Between a stepper motor and the rotor of a dosing pump, this coupling passes up to 1.9 N m in either direction at up to 400 rpm, without lash, and lets the pump head pull straight off forwards. Measured from the motor's face, the 8 mm motor shaft ends at 21 mm and has a flat from 6 mm to its tip, 3.5 mm off the axis. The rotor ends in a tang 3 mm thick and 10 mm wide, from 25 to 32 mm, inside a hard rubber boot that is 12 mm wide and 5.2 mm thick before it is stretched on, with walls of 1.2 mm on the tang's flats; beyond 32 mm the rotor is a full 10 mm round, and from 29.5 to 32 mm a fixed sleeve of 17.8 mm bore surrounds the joint. Plan for 2,000 pieces a year.

The head has to leave forwards, so the drive is an open slot that the booted tang slides into. The slot is 5 mm wide, which leaves 1 mm a side for the boot's 1.2 mm walls, so the rubber is squeezed by about 0.2 mm a side and no lash is left when the motor reverses.

The rest is a plain round piece, turned from stainless 303, which cuts cleanly, with a reamed 8 mm bore. Its 16 mm diameter leaves 0.9 mm to the fixed sleeve and makes each jaw 5.5 mm thick at the middle. At 24.5 mm long it stops 0.5 mm short of the rotor's full diameter. The slot is 7.5 mm deep, which keeps its floor 1 mm from the tang's end, and 2.2 mm of metal remains between slot and bore. The bore therefore needs a flat-bottomed drill and a bottoming reamer, as the 2.3 mm point of an ordinary drill would break into the slot.

One M4 set screw presses on the middle of the shaft's flat, 18 mm from the slotted end. The wall there gives it 4 mm of thread.

The model, in FreeCAD:

```python
"""Coupling. z = 0 is its slotted end, 31.5 mm from the motor's face, and z runs back toward the motor."""

import FreeCAD as App
import Part
from FreeCAD import Vector

MOTOR_SHAFT = (8, 21)
COUPLING_D, COUPLING_L, COUPLING_SLOT, COUPLING_BORE, SET_SCREW_AT = 16, 24.5, 7.5, 14.2, 18
JAWS = 5

coupling = Part.makeCylinder(COUPLING_D / 2, COUPLING_L)
coupling = coupling.makeChamfer(0.5, [e for e in coupling.Edges if isinstance(e.Curve, Part.Circle)])

top = Vector(0, 0, COUPLING_L)
down = Vector(0, 0, -1)
coupling = coupling.cut(Part.makeCylinder(MOTOR_SHAFT[0] / 2, COUPLING_BORE, top, down))
coupling = coupling.cut(Part.makeCylinder(MOTOR_SHAFT[0] / 2 - 0.1, COUPLING_BORE + 0.6, top, down))

slot = Part.makeBox(2 * COUPLING_D, JAWS, COUPLING_SLOT, Vector(-COUPLING_D, -JAWS / 2, 0))
coupling = coupling.cut(slot)

set_screw = Part.makeCylinder(2, COUPLING_D, Vector(0, 0, SET_SCREW_AT), Vector(1, 0, 0))
coupling = coupling.cut(set_screw)

result = coupling.removeSplitter()
Part.show(result)
```
